We need 3,000 pistons a year for a gripper's 20 mm air cylinder, stroking 5.6 mm up to 180 times a minute at up to 0.7 MPa. Taking the lower stop face as datum, it lands on a rubber ring, 14 x 9 mm, lying 0.3 mm deep in a pocket with a 13.6 mm mouth, and air must still reach its underside there. It carries a packing 20 x 14 x 2.24 mm, a split guide ring 20 x 18 x 2 mm and, above that ring, a magnet 19 x 12 x 2.5 mm that a separate holder covers from the top, entering its bore by 0.7 mm; a rod spigot of 6.96 mm enters from above by 2.3 mm, and an M4 socket screw from below, head 7 x 4 mm on a 1 mm sealing washer, clamps the lot with about 1,900 N.

Light and non-magnetic, 6061 aluminium keeps the moving mass down and leaves the magnet's field alone. The piston is turned from bar and anodised.

A 13 mm boss, 1.8 mm high, enters the pocket to meet the rubber and holds the rest of the face 1.5 mm off the pocket's rim, so air gets under it. The lands are 19.6 mm across, 0.2 mm clear of the bore, so the guide ring touches first. The packing groove is 14 mm at its floor and 2.5 mm wide. The guide ring sits on an open step of 17.9 mm, where the magnet shuts it in, so it needs no groove of its own. An 11.85 mm hub centres the magnet.

The screw's seat is 5.4 mm deep, which sinks the head 0.4 mm below the stop face. Between seat and rod pilot 1.8 mm of web remains, sheared at 1,900 / (π x 7 x 1.8) = 48 MPa.

The model, in build123d:

```python
"""Piston."""

from build123d import *

LEAD_IN = 0.3  # chamfer of bores, pilots and spigots
BORE_D = 20
PACKING_BORE = 14
PISTON_D = BORE_D - 0.4  # only the wear ring and the packing touch the bore
BOSS_D, BOSS_L = 13, 1.8  # meets the cap's bumper and keeps the piston's face open to the air
LOWER_LAND, UPPER_LAND = 0.9, 0.8  # on each side of the packing
SEAL_GROOVE_D, SEAL_GROOVE_W = PACKING_BORE, 2.5
RING_T = 1
RING_W = 2
RING_SEAT_D = BORE_D - 2 * RING_T - 0.1
MAGNET_BORE = 12
HUB_D, HUB_L = MAGNET_BORE - 0.15, 1.8
PILOT_D, PILOT_DEPTH = 7, 2.6
BOLT_HOLE_D = 4.3
BOLT_SEAT_D, BOLT_SEAT_DEPTH = 8, 5.4
SEAL_GROOVE_Z = BOSS_L + LOWER_LAND
RING_Z = SEAL_GROOVE_Z + SEAL_GROOVE_W + UPPER_LAND
HUB_Z = RING_Z + RING_W
PISTON_L = HUB_Z + HUB_L
ON_BASE = (Align.CENTER, Align.CENTER, Align.MIN)


def circles(part, d, z):
    """The round edges of diameter d at height z."""
    return part.edges().filter_by(GeomType.CIRCLE).filter_by(lambda e: abs(e.radius - d / 2) < 1e-4 and abs(e.arc_center.Z - z) < 1e-4)


with BuildPart() as piston:
    # stop boss, lands, the wear ring's seat and the magnet's hub
    for d, start, end in ((BOSS_D, 0, BOSS_L), (PISTON_D, BOSS_L, RING_Z), (RING_SEAT_D, RING_Z, HUB_Z), (HUB_D, HUB_Z, PISTON_L)):
        with Locations((0, 0, start)):
            Cylinder(d / 2, end - start, align=ON_BASE)

    # packing groove
    with BuildSketch(Plane.XY.offset(SEAL_GROOVE_Z)):
        Circle(BORE_D / 2)
        Circle(SEAL_GROOVE_D / 2, mode=Mode.SUBTRACT)
    extrude(amount=SEAL_GROOVE_W, mode=Mode.SUBTRACT)

    # bolt seat from below, pilot for the rod from above
    with Locations(Plane((0, 0, 0), z_dir=(0, 0, -1))):
        CounterBoreHole(BOLT_HOLE_D / 2, BOLT_SEAT_D / 2, BOLT_SEAT_DEPTH)
    with Locations((0, 0, PISTON_L)):
        Hole(PILOT_D / 2, PILOT_DEPTH)

    for d, z in ((BOSS_D, 0), (BOLT_SEAT_D, 0), (PISTON_D, BOSS_L), (RING_SEAT_D, HUB_Z), (HUB_D, PISTON_L), (PILOT_D, PISTON_L)):
        chamfer(circles(piston, d, z), LEAD_IN)

result = piston.part
```
